This gear is the middle step of a walking toy's gearbox: it slows the drive 4 to 1 and passes it on for another 4 to 1.

Axial positions are from the face of a boss in the gearbox tray.

- It turns on a fixed 2.0 mm steel shaft, at 261 rpm.
- Driver: 10 teeth, profile shift +0.25, from -0.25 to 3.55 mm.
- Driven wheel: 40 teeth, shift -0.25, from 3.55 to 6.05 mm.
- Both are module 0.5, 20°, and both centres are 12.6 mm away.
- The previous wheel turns past the shaft, with its face at -0.25 mm.
- The cover's boss faces it at 6.9 mm.
- When a child holds a leg, the driven wheel takes up to 90 mN m.
- Silicone grease; play in the bores must not let teeth jump.
- Yearly need: 100,000.

Wheel and pinion are one acetal moulding, so no joint has to carry torque between them. Acetal runs on the steel shaft without a bush.

Ratio and centres give a 40-tooth wheel and a 10-tooth pinion. The pinion is shifted +0.25 for thicker roots, and the wheel -0.25, so each pair keeps its 12.5 mm centres with 0.1 mm to spare. The wheel's teeth are longer than standard, with an addendum of 1.2 modules before the shift, and so stay in mesh when the bores' play is taken up.

The held leg loads a pinion tooth with 90 / 10 = 9 N. Over 2.5 mm of face, at module 0.5 and a form factor of about 0.25, that is 29 MPa, which acetal bears.

The gear is 6.6 mm long between bosses 6.9 mm apart. A 3.9 mm hub stands 0.3 mm past the pinion, so the hub rubs and not the teeth. The bore has 0.1 mm of play. The gate sits in a 0.6 mm dimple, as its stub could touch the previous wheel.

The model, in CadQuery:

```python
"""Second gear. Z points to the cover, and Z = 0 lies 4.45 mm from the face of the tray's boss."""

import math
import cadquery as cq

SHAFT_D = 2.0
CLOSE = 0.1
GATE_SINK = 0.6  # a gate lies this far under a face that runs or seats
MODULE = 0.5
SHIFT = 0.25
BACKLASH = 0.06
WHEEL_ADDENDUM = 1.2  # long teeth stay in mesh with all the play of the bores taken up
PINION_TEETH = 10
WHEEL_TEETH = 40
WHEEL_W = 2.5
SECOND_X = -4.3
PINION_L = 3.8
END_PLAY, SECOND_END = 0.15, 2.45
GEAR_GATE_R, GEAR_GATE_D = 4.6, 2.6  # the gate's dimple in a wheel's face


def gate_pocket(x, d, z):
    """The dimple that hides a gate's stub, in a face that looks down."""
    return cq.Workplane("XY", origin=(x, 0, z)).circle(d / 2).extrude(GATE_SINK, taper=15)


def teeth(count, shift, z0, z1):
    """An involute spur wheel of 20 degrees, with a tooth on X."""
    angle, pitch = math.radians(20), MODULE * count / 2
    base, tip, root = pitch * math.cos(angle), pitch + MODULE * ((WHEEL_ADDENDUM if shift < 0 else 1) + shift), pitch - MODULE * (1.25 - shift)
    start = max(base, root)
    middle = (start + tip) / 2

    def spot(r, k, side):
        roll = math.acos(base / max(r, base))
        half = (math.pi / 2 + 2 * shift * math.tan(angle) - BACKLASH / 2 / MODULE) / count + math.tan(angle) - angle - math.tan(roll) + roll
        turn = 2 * math.pi * k / count + side * half
        return r * math.cos(turn), r * math.sin(turn)

    outline = cq.Workplane("XY", origin=(0, 0, z0)).moveTo(*spot(root, 0, -1))
    for k in range(count):
        if k > 0:
            outline = outline.lineTo(*spot(root, k, -1))
        outline = (
            outline.lineTo(*spot(start, k, -1))
            .threePointArc(spot(middle, k, -1), spot(tip, k, -1))
            .lineTo(*spot(tip, k, 1))
            .threePointArc(spot(middle, k, 1), spot(start, k, 1))
            .lineTo(*spot(root, k, 1))
        )
    return outline.close().extrude(z1 - z0)


x = SECOND_X
hub_end = SECOND_END

hub = cq.Workplane("XY", origin=(0, 0, x)).circle(3.9 / 2).extrude(hub_end - END_PLAY - x)

result = (
    teeth(WHEEL_TEETH, -SHIFT, x, x + WHEEL_W)
    .union(teeth(PINION_TEETH, SHIFT, x + WHEEL_W, x + WHEEL_W + PINION_L))
    .union(hub)
    .faces(">Z")
    .workplane(origin=(0, 0, 0))
    .hole(SHAFT_D + CLOSE)
    # lead-in of the bore
    .edges(cq.selectors.NearestToPointSelector((0, 0, x)))
    .chamfer(0.3)
    .cut(gate_pocket(GEAR_GATE_R, GEAR_GATE_D, x))
)
```
